Each of two guide pins in a lifting table needs a socket that fixes it upright in a thin aluminium plate and can be taken out from below. The plate's underside is the datum: its hole is threaded M14 × 1 from 2.2 to 7.5 mm, under that lies a counterbore 23 mm across, nothing may stand below the plate, and a moving part comes down to 8.5 mm; the pin has a spigot 8.03 mm across and 8 mm long. A side load of 200 N acts on the pin 44.5 mm up, and 4,000 sockets are needed a year.

The side load tries to tip the socket, so it needs a wide foot and a strong short thread. I turn it from 42CrMo4 and blacken it. Flange, thread and pin bore are cut in one chucking, which keeps the pin square to the plate.

The flange is 22.98 mm across and 2 mm thick. It sits 0.2 mm inside the underside and bears on the counterbore's floor. Tipping loads the thread with about 200 × 42.3 / 11.5 = 740 N. A 1.5 mm relief under the thread leaves 3.8 turns engaged in the thin plate.

The socket is 8 mm high, so the whole spigot is held, and its top lies 0.3 mm below the moving part. Two 3.2 mm holes, 18 mm apart in the flange, take a face spanner.

CAD program (CadQuery, mm):

```python
"""Pin holder, flange down. Heights are from its lower face, 0.2 above the plate's underside."""

import cadquery as cq

EDGE = 0.3  # broken edges
M14_FINE = (14, 1, 13)
PIN_SPIGOT = 8
HOLDER_D = 23
HOLDER_PLAY = 0.02
HOLDER_FLANGE = 2
HOLDER_H = 8
HOLDER_RELIEF_D, HOLDER_RELIEF_W = 12.6, 1.5  # the thin base leaves 3.8 turns of thread: 25 MPa of shear at 3 kN
SPANNER_HOLE, SPANNER_PITCH = 3.2, 18
SIDES = (-1, 1)  # either side of the axis
SPANNER_HOLES = [(side * SPANNER_PITCH / 2, 0) for side in SIDES]

HOLDER_R = (HOLDER_D - HOLDER_PLAY) / 2
HOLDER_OUTSIDE = [(HOLDER_RELIEF_D / 2, HOLDER_H), (M14_FINE[0] / 2, HOLDER_H - (M14_FINE[0] - HOLDER_RELIEF_D) / 2),
                  (M14_FINE[0] / 2, HOLDER_FLANGE + HOLDER_RELIEF_W), (HOLDER_RELIEF_D / 2, HOLDER_FLANGE + HOLDER_RELIEF_W),
                  (HOLDER_RELIEF_D / 2, HOLDER_FLANGE),
                  (HOLDER_R - EDGE, HOLDER_FLANGE), (HOLDER_R, HOLDER_FLANGE - EDGE), (HOLDER_R, 0)]
HOLDER_BORE = [(PIN_SPIGOT / 2, 0), (PIN_SPIGOT / 2, HOLDER_H - EDGE), (PIN_SPIGOT / 2 + EDGE, HOLDER_H)]

holder = (
    cq.Workplane("XZ")
    .polyline(HOLDER_OUTSIDE + HOLDER_BORE)
    .close()
    .revolve(360, (0, 0, 0), (0, 1, 0))
)

# for a face spanner with 3 mm pins
spanner_holes = cq.Workplane("XY").pushPoints(SPANNER_HOLES).circle(SPANNER_HOLE / 2).extrude(HOLDER_FLANGE)

result = holder.cut(spanner_holes)
```
